Design the side of a small robot's upper arm that supports the free end of the elbow axle. The datum is the shoulder axis, x running to the elbow. At x = 0 a servo's disc horn is screwed on: four M3 threads on a 14 mm circle, plus a centre screw with a 5.5 mm head to be reached through the plate. M3 standoffs meet it at x = 28 and 68 mm.

At x = 120 it holds a flanged ball bearing of 4 × 16 × 5 mm, whose 18 × 1 mm flange lies on the inner face. The bearing must sit without glue. A flat servo lead is tied along one long edge near x = 20, with a tie 4.8 mm wide and 1.3 mm thick. The shoulder servo can stall at 1.08 N·m. The yearly need is 400.

The bearing seat sets the process. A laser cuts the outline and the other holes in 3 mm acrylic, but its edge is too rough and tapered for a press fit, so the seat is cut undersize and reamed to 15.95 mm. That grips the 16 mm ring lightly; the flange stops it going through. A 0.3 mm chamfer on the flange's side leads it in.

The plate is 30 mm wide and ends in a 15 mm radius about the bearing, leaving a 7 mm ring of acrylic round the seat.

Two slots, 4.5 mm wide, run from x = 13 to 84. Each leaves a 2.75 mm rail along the edge, and the tie goes round that rail and the lead. At stall the slotted section sees 1,080 × 15 / 4,000 = 4 MPa. The horn's four holes are 3.1 mm, to locate the screws.

The part in FreeCAD (millimetres):

```python
"""Upper bearing plate."""

import FreeCAD as App
import Part
from FreeCAD import Vector

T = 3  # black acrylic sheet
M3_HOLE = 3.4
CLOSE_HOLE = 3.1  # locates the horn's M3 screws
HORN_PCD = 14
CENTRE_HOLE = 6.2  # passes the horn's centre screw
LINK_W, SLOT_W, SLOT_PITCH = 30, 4.5, 20
UPPER_L = 120
UPPER_SLOT = (13, 84)
UPPER_POSTS = (28, 68)
BEARING_D = 16
SEAT_D, SEAT_CHAMFER = BEARING_D - 0.05, 0.3  # a light press fit; flange and axle keep the bearing in place


def round_ended(x1, x2, y, width):
    """A bar along x with round ends, from x1 to x2 overall."""
    r = width / 2
    a, b = x1 + r, x2 - r
    outline = Part.Wire([
        Part.LineSegment(Vector(a, y - r, 0), Vector(b, y - r, 0)).toShape(),
        Part.Arc(Vector(b, y - r, 0), Vector(x2, y, 0), Vector(b, y + r, 0)).toShape(),
        Part.LineSegment(Vector(b, y + r, 0), Vector(a, y + r, 0)).toShape(),
        Part.Arc(Vector(a, y + r, 0), Vector(x1, y, 0), Vector(a, y - r, 0)).toShape(),
    ])
    return Part.Face(outline).extrude(Vector(0, 0, T))


def horn_holes():
    """The disc horn's four screw holes and the way to its centre screw."""
    r = HORN_PCD / 2
    holes = [Part.makeCylinder(CENTRE_HOLE / 2, T)]
    for x, y in [(r, 0), (0, r), (-r, 0), (0, -r)]:
        holes.append(Part.makeCylinder(CLOSE_HOLE / 2, T, Vector(x, y, 0)))
    return holes


def link_blank(end, slot, posts):
    """The plate's blank: round about its joints, with two long slots and holes for standoffs."""
    blank = round_ended(-LINK_W / 2, end + LINK_W / 2, 0, LINK_W)
    cuts = [round_ended(slot[0], slot[1], side * SLOT_PITCH / 2, SLOT_W) for side in (-1, 1)]
    cuts += [Part.makeCylinder(M3_HOLE / 2, T, Vector(x, 0, 0)) for x in posts]
    return blank.cut(cuts)


plate = link_blank(UPPER_L, UPPER_SLOT, UPPER_POSTS)
plate = plate.cut(horn_holes())

joint = Vector(UPPER_L, 0, 0)
plate = plate.cut(Part.makeCylinder(SEAT_D / 2, T, joint))  # reamed for the F634ZZ
plate = plate.cut(Part.makeCone(SEAT_D / 2 + SEAT_CHAMFER, SEAT_D / 2, SEAT_CHAMFER, joint))

result = plate
Part.show(result)
```
